The first axis of a robot arm needs a piece that turns with the shoulder and strikes a lever in the fixed base at each end of the turn. It sits on the end face of the drive's outer bearing ring (Ø142), our datum. The drive's twelve M5 screws, on Ø132 at 15° and every 30° on, can be lengthened to pass through it.

- Inside it, parts up to Ø115 turn relative to it. Outside is a bore of Ø144.
- The base's floor lies 21 mm from the datum.
- The lever's finger stands between 58.5 and 66 mm from the axis. Its tip comes within 13.3 mm of the datum, and it must pass everything except the striking surface.
- Strike at 270°, midway between two screws.

The blow is 460 N m about the axis, from either side. The space is closed and dry. We build 150 arms a year.

The blow is 460 / 0.062 = 7.4 kN on a small tooth, so the piece is quenched and tempered 42CrMo4. It is turned as a ring, then milled down everywhere except at the tooth, which leaves ring and tooth in one piece. Blackening is enough in a dry space.

The ring is Ø117 to Ø141, which clears the parts inside by 1 mm and the bore outside by 1.5 mm. It is 7 mm thick. With 5 mm screw heads on it the stack is 12 mm high, and the lever's finger passes with 1.3 mm to spare.

The tooth is 10 mm wide, 12 mm deep radially, and reaches 20 mm from the datum, 1 mm short of the floor. It overlaps the finger by about 6.5 mm. The leaning finger meets the tooth at its tip, 13 mm from the root, so bending there is 7,400 × 13 / 200 = 481 MPa, under the steel's yield of about 550 MPa in a bar this thick. The twelve screws hold the ring by friction.

The part in build123d (millimetres):

```python
"""Stop dog. z runs toward the base's floor from the shoulder that the drive stands on; the datum, the end face of the outer bearing ring, is at z = 34."""

from dataclasses import dataclass, replace
from functools import cache
from build123d import *

DOG_D, DOG_T, DOG_W, DOG_ANGLE = (117, 141), 7, 10, 270  # a ring under the screws of J1's drive, with one tooth
GLAND_M = 25
TOOL_SOCKET_M = 8
PITCH = {2: 0.4, 2.5: 0.45, 3: 0.5, 4: 0.7, 5: 0.8, 6: 1, 10: 1.5}
CORE = {2.5: 2.05, 3: 2.5, 4: 3.3, 5: 4.2, 6: 5, 10: 8.5}
CLEAR = {2.5: 2.9, 3: 3.4, 4: 4.5, 5: 5.5, 6: 6.6, 10: 11}
LENGTHS = (6, 8, 10, 12, 16, 20, 25, 30, 35, 40, 45, 50)
EDGE = 0.5
BREAK = 0.3


def length(least):
    return next(n for n in LENGTHS if n >= least)


@dataclass(frozen=True)
class Plug:
    """A plug of the harness and its upright socket on a driver board."""
    name: str
    what: str
    poles: int
    long: float
    wide: float
    high: float  # the socket
    top: float  # the plug in it
    pitch: float = 0  # of a power plug's two pins
    hole: float = 0

    pins = property(lambda p: [Pos(0, s * p.pitch / 2) for s in (-1, 1)] if p.pitch else [Location()])


XT60 = Plug("Bus {} large", "XT60 {}, 2 poles, 30 A, 60 A peak", 2, long=15.5, wide=8.1, high=16, top=24, pitch=7.2, hole=4.5)
PHD10 = Plug("Signal {} large", "JST PHD {}, 10 poles, 3 A a pole", 10, long=11.9, wide=5, high=6.5, top=8.8)


@dataclass(frozen=True)
class Board:
    """A driver board, and the brake and encoders that go with it."""
    name: str
    d: float
    hole: float
    aside: float  # of the hole, so that J1's harness passes J2's board
    pcd: float
    screw: float
    post: float  # read board to driver board
    lead_r: float  # circle on which the motor's, brake's and encoder's leads rise
    lead: float  # bore of the motor lead's sleeve
    wire: float
    motor_r: float  # of the motor's socket
    ring_d: float
    read_hole: float
    bus: tuple  # power sockets, in and onward
    bus_r: tuple
    signal: Plug
    signal_r: float
    pad: tuple = None  # gap pad under each row of transistors: length, width, and how far from the motor's socket

    lead_hole = property(lambda b: b.lead + 2 * SLEEVE_T)
    motor_lead = property(lambda b: Rot(0, 0, MOTOR_LEAD) * Pos(b.lead_r, 0))
    encoder_lead = property(lambda b: Pos(b.lead_r, 0))
    brake_lead = property(lambda b: Pos(b.lead_r, -LEADS_APART))
    motor_socket = property(lambda b: Rot(0, 0, MOTOR_SOCKET) * Pos(b.motor_r, 0))
    encoder_socket = property(lambda b: b.encoder_lead * Pos(-2.5, 7) * Rot(0, 0, 90))
    brake_socket = property(lambda b: b.brake_lead * Pos(-7.5, 0))
    bus_sockets = property(lambda b: [Rot(0, 0, a) * Pos(r, 0) for a, r in zip((BUS_IN, BUS_OUT), b.bus_r)])
    signal_sockets = property(lambda b: polar(2 * b.signal_r, 0, (BUS_IN, BUS_OUT)))


LARGE = Board("large", d=84, hole=21, aside=5, pcd=74, screw=3, post=10, lead_r=35, lead=4.5, wire=2, motor_r=29.5, ring_d=56, read_hole=28,
              bus=(XT60, XT60), bus_r=(34, 34), signal=PHD10, signal_r=25.5, pad=(18, 6, 6.5))
PCB_T = 1.6
READ_POST = 6
RING_T = 4.5
RING_OFF = 1
MOTOR_LEAD, MOTOR_SOCKET, BUS_IN, BUS_OUT = 150, 182, 120, 60  # every socket faces the dome, on the half that the other drive leaves free
LEADS_APART = 4
PILOT_H = 1.5
LIP, GENERATOR_HUB = 1.5, 2  # the rear bearing is bonded in between the housing's lip and the brake's spigot, and locates the shaft
SPRING_GAP, SPRING_NEST = 2, 2  # the front bearing slides; its nested wave washers press the shaft's shoulder on the rear one harder than the gear's peak thrust pulls
KEYWAY = {2: (1.2, 1), 3: (1.8, 1.4)}  # DIN 6885, by the key's width: depth in shaft and hub
SLEEVE_T = 0.4
TUBE_RIM = 3
SEAT_DOWELS = (1, 6)


@dataclass(frozen=True)
class Drive:
    """One size of joint. z runs toward the output, from the shoulder that the drive stands on in its housing."""
    size: int
    ratio: int
    d: float  # output bearing, and the pilot of the housing
    fixed_pcd: float
    spline_d: float
    output_pcd: float
    cup_d: float
    screw: int
    screws: int
    flange: float
    hat: float
    race: float
    spline: float
    plate: float
    floor: float  # of the link that is screwed to the output
    sink: float  # shoulder to the housing's mouth
    bore: float
    bearing: tuple  # name, bore, outside, width
    seal: tuple
    motor_d: float
    motor_l: float
    rotor: tuple
    wall: float
    brake_l: float
    key: tuple  # width and length
    spring: tuple  # a wave washer's thickness and width, and how far it is pressed
    v_ring: float
    board: Board

    face_z = property(lambda g: g.flange + PILOT_H)
    race_z = property(lambda g: g.flange + g.hat)
    heads_z = property(lambda g: g.race_z + g.race)
    spline_z = property(lambda g: g.heads_z + 1)
    hub_z = property(lambda g: g.spline_z - GENERATOR_HUB)
    plate_z = property(lambda g: g.spline_z + g.spline)
    front_z = property(lambda g: g.plate_z + g.bearing[3])
    output_z = property(lambda g: g.plate_z + g.plate)
    floor_z = property(lambda g: g.output_z + g.floor)
    boss_z = property(lambda g: g.front_z + 6)
    mouth_z = property(lambda g: g.boss_z + TUBE_RIM)
    rear_z = property(lambda g: -g.motor_l - 1)
    lip_z = property(lambda g: g.rear_z - LIP)
    bearing_z = property(lambda g: g.lip_z - g.bearing[3])
    back_z = property(lambda g: g.bearing_z - LIP)
    brake_z = property(lambda g: g.back_z - g.brake_l)
    ring_z = property(lambda g: g.brake_z - READ_POST + RING_OFF)
    read_z = property(lambda g: g.brake_z - READ_POST - PCB_T)
    board_z = property(lambda g: g.read_z - g.board.post)
    key_at = property(lambda g: Pos(g.journal / 2 - KEYWAY[g.key[0]][0], 0, (g.hub_z + g.plate_z) / 2) * Rot(0, 90, 0))
    spring_h = property(lambda g: SPRING_GAP - (SPRING_NEST - 1) * g.spring[0])
    tube_z = property(lambda g: g.read_z - RING_OFF - RING_T)
    journal = property(lambda g: g.bearing[1])
    tail = property(lambda g: g.journal - 1)
    tube_d = property(lambda g: g.bore + 3)
    seat_d = property(lambda g: g.d + (0.06 if g.d > 100 else 0))  # bored H7, or milled H9 where the boring head doesn't reach
    housing_d = property(lambda g: g.motor_d + 2 * g.wall)
    carrier_d = property(lambda g: g.spline_d + 2)
    spigot_d = property(lambda g: g.carrier_d + 6)
    plate_d = property(lambda g: g.spline_d + 5)
    boss_d = property(lambda g: g.bearing[2] + 6)
    dowel = property(lambda g: min(g.screw, 4))
    tube_rim = property(lambda g: g.tube_d + 15)
    link_dowel = property(lambda g: length(g.plate + 4))
    seat_dowel = property(lambda g: length(g.flange + 4))
    seat_dowels = property(lambda g: [k * 360 / g.screws for k in SEAT_DOWELS])
    hold = property(lambda g: 3 if g.screw > 3 else 2.5)  # the screws that hold a drive together outside its housing
    holds = property(lambda g: [k * 360 / g.screws for k in range(0, g.screws, 4)])
    hold_screw = property(lambda g: length(g.heads_z - 5))
    hold_z = property(lambda g: g.hold_screw + EDGE)
    fixed_screw = property(lambda g: length(g.heads_z + 1.5 * g.screw))
    link_screw = property(lambda g: length(g.floor_z - g.spline_z + 1.4 * g.screw))
    plate_screw = property(lambda g: length(g.output_z - g.spline_z + g.screw))
    brake_screw = property(lambda g: length(g.brake_l + 4))
    thread_l = property(lambda g: g.fixed_screw - g.heads_z + 2 * PITCH[g.screw])
    ring_l = property(lambda g: round(g.thread_l + 3 * PITCH[g.screw] + 3))  # metal behind the shoulder


S32 = Drive(32, 120, d=142, fixed_pcd=132, spline_d=110, output_pcd=100, cup_d=81, screw=5, screws=12, flange=6, hat=4, race=24, spline=14, plate=6, floor=8, sink=23,
            bore=22, bearing=("6807", 35, 47, 7), seal=(40, 47), motor_d=104, motor_l=26, rotor=(66, 44), wall=4, brake_l=20, key=(3, 12), spring=(0.7, 3, 1.5), v_ring=154, board=LARGE)


def section(*corners):
    """Half section of a round piece, from corners (diameter, z) or (diameter, z, chamfer); a negative chamfer is a radius."""
    with BuildSketch(Plane.XZ) as sketch:
        Polygon(*[(d / 2, z) for d, z, *_ in corners], align=None)
        for d, z, size in (c for c in corners if len(c) == 3):
            corner = sketch.vertices().sort_by_distance((d / 2, z, 0))[0]
            chamfer(corner, size) if size > 0 else fillet(corner, -size)
    return sketch.sketch


def ring(inside, outside, z0, z1, edge=0.3):
    return section((inside, z0, edge), (outside, z0, edge), (outside, z1, edge), (inside, z1, edge))


def polar(pcd, z, angles):
    return [Rot(0, 0, a) * Pos(pcd / 2, 0, z) for a in angles]


def spaced(count):
    return [(k + 0.5) * 360 / count for k in range(count)]


@dataclass
class Holes:
    """Like holes, each going down from its place. kind: drill, tap, ream or flat (a counterbore or spot face)."""
    kind: str
    d: float
    depth: float
    at: list
    sunk: float = 0  # across the countersink
    blind: bool = False

    drill = property(lambda h: CORE[h.d] if h.kind == "tap" else h.d - 0.2 if h.kind == "ream" else h.d)
    drilled = property(lambda h: h.depth + (3 * PITCH[h.d] if h.kind == "tap" else 1 if h.kind == "ream" else 0))

    def moved(self, frame):
        return Holes(self.kind, self.d, self.depth, [frame * at for at in self.at], self.sunk, self.blind)

    def broken(self, by=BREAK):
        return replace(self, sunk=self.d + 2 * by)


def bore(table):
    """Cuts a table of holes in the part that is being built."""
    for h in table:
        mouth = [(h.sunk + 2, 1), (h.d, (h.d - h.sunk) / 2)] if h.sunk else [(h.d, 1)]
        point = [(h.drill, -h.depth), (h.drill, -h.drilled), (0, -h.drilled - 0.3 * h.drill)] if h.blind else [(0, -h.depth)]
        tool = Solid.revolve(section((0, 1), *mouth, (h.d, -h.depth), *point).face(), 360, Axis.Z)
        with Locations(*h.at):
            add(tool, mode=Mode.SUBTRACT)


def dog_section():
    return ring(*DOG_D, S32.heads_z, S32.output_z - 1, EDGE)


def dog_tooth():
    with BuildSketch() as tooth, PolarLocations(sum(DOG_D) / 4, 1, DOG_ANGLE):
        Rectangle(DOG_D[1] - DOG_D[0], DOG_W)
    return tooth.sketch


def dog_holes():
    return [Holes("drill", CLEAR[S32.screw], DOG_T, polar(S32.fixed_pcd, S32.heads_z + DOG_T, spaced(S32.screws)))]


@cache
def make_stop_dog():
    with BuildPart() as dog:
        revolve(dog_section(), Axis.Z)
        with BuildSketch(Plane.XY.offset(S32.heads_z + DOG_T)):
            Circle(DOG_D[1] / 2 + 1)
            add(dog_tooth(), mode=Mode.SUBTRACT)
        extrude(amount=S32.output_z - S32.heads_z, mode=Mode.SUBTRACT)
        bore(dog_holes())
    return dog.part


FINE = {GLAND_M: 1.5, TOOL_SOCKET_M: 0.5}  # M25 x 1.5, M8 x 0.5
PITCH |= FINE
CORE |= {d: d - pitch for d, pitch in FINE.items()}

result = make_stop_dog()
```
